- Job: the gear wheel on a camera head's fixed pan shaft. A motor pinion walks round it. The wheel is held only by a friction clutch and must slip at 0.2 N m.
- Pinion: stainless, 22 teeth, module 0.5, 20° pressure angle, straight teeth; its axis is 17.5 mm from the shaft's.
- Datum: top face of the lower clutch washer, Ø16. Up is positive.
- Pinion teeth reach from 0 to 2.9. The housing turns below, with its top at -0.3.
- Friction linings, 16 × 12 × 0.5, lie on both sides of the wheel. The upper clutch washer, also Ø16, starts no higher than 2.5. Springs press the stack with 50 N.
- Shaft: Ø9.99, with two flats.
- The teeth are greased; the linings must stay dry.
- 400 wheels a year.

A 17.5 mm centre distance with a 22-tooth pinion leaves 48 teeth: pitch Ø24, tip Ø25. I turn the blank in brass C360, which runs well against stainless, and hob the teeth.

At slip the teeth carry 0.2/0.012 = 17 N. Over a 2.6 mm face that is about 32 MPa at the root, which is light for brass. The face stays within the pinion's 2.9 mm.

The linings lie in Ø16.4 recesses, 0.5 mm deep below and 0.9 mm above. The rim round them keeps tooth grease off the friction faces. A 1.2 mm web remains between the linings, which puts the upper washer at 2.2.

The bore is 10.05 mm, so the wheel turns freely on the shaft and only the linings hold it.

The part in CadQuery (millimetres):

```python
"""Pan wheel."""

from math import acos, cos, degrees, pi, radians, sin, tan
import cadquery as cq

LEAD_IN = 0.3
PAN_D = 10
RECESS_D = 16.4
BORE_PLAY = 0.05
MODULE, PRESSURE_ANGLE, BACKLASH = 0.5, 20, 0.03
PAN_TEETH = 48
PAN_FACE = 2.6
PAN_WEB = (0.5, 1.7)


def polar(r, angle):
    return r * cos(radians(angle)), r * sin(radians(angle))


def seat(d, depth):
    """A bore down from z = 0 with its lead-in."""
    return (
        cq.Workplane("XZ")
        .polyline([(0, 0), (d / 2 + LEAD_IN, 0), (d / 2, -LEAD_IN), (d / 2, -depth), (0, -depth)])
        .close()
        .revolve(360, (0, 0, 0), (0, 1, 0))
    )


def gear_outline(teeth):
    """Involute teeth, the first on +X."""
    pitch_r = MODULE * teeth / 2
    base_r, root_r, tip_r = pitch_r * cos(radians(PRESSURE_ANGLE)), pitch_r - 1.25 * MODULE, pitch_r + MODULE
    involute = lambda r: tan(acos(base_r / r)) - acos(base_r / r)
    half = lambda r: degrees((pi * MODULE / 2 - BACKLASH) / (2 * pitch_r) + involute(pitch_r) - involute(r))
    step = 360 / teeth
    outline = cq.Workplane("XY").moveTo(*polar(root_r, -half(root_r)))
    for angle in (k * step for k in range(teeth)):
        outline = (
            outline
            .threePointArc(polar(pitch_r, angle - half(pitch_r)), polar(tip_r, angle - half(tip_r)))
            .threePointArc(polar(tip_r, angle), polar(tip_r, angle + half(tip_r)))
            .threePointArc(polar(pitch_r, angle + half(pitch_r)), polar(root_r, angle + half(root_r)))
            .threePointArc(polar(root_r, angle + step / 2), polar(root_r, angle + step - half(root_r)))
        )
    return outline.close()


def wheel_hollow(face, web, shaft):
    """A wheel's bore and the recess for each lining."""
    return (
        cq.Workplane("XY")
        .circle((shaft + BORE_PLAY) / 2)
        .extrude(face)
        .union(seat(RECESS_D, face - web[1]).translate((0, 0, face)))
        .union(seat(RECESS_D, web[0]).rotate((0, 0, 0), (1, 0, 0), 180))
    )


result = gear_outline(PAN_TEETH).extrude(PAN_FACE).cut(wheel_hollow(PAN_FACE, PAN_WEB, PAN_D))
```
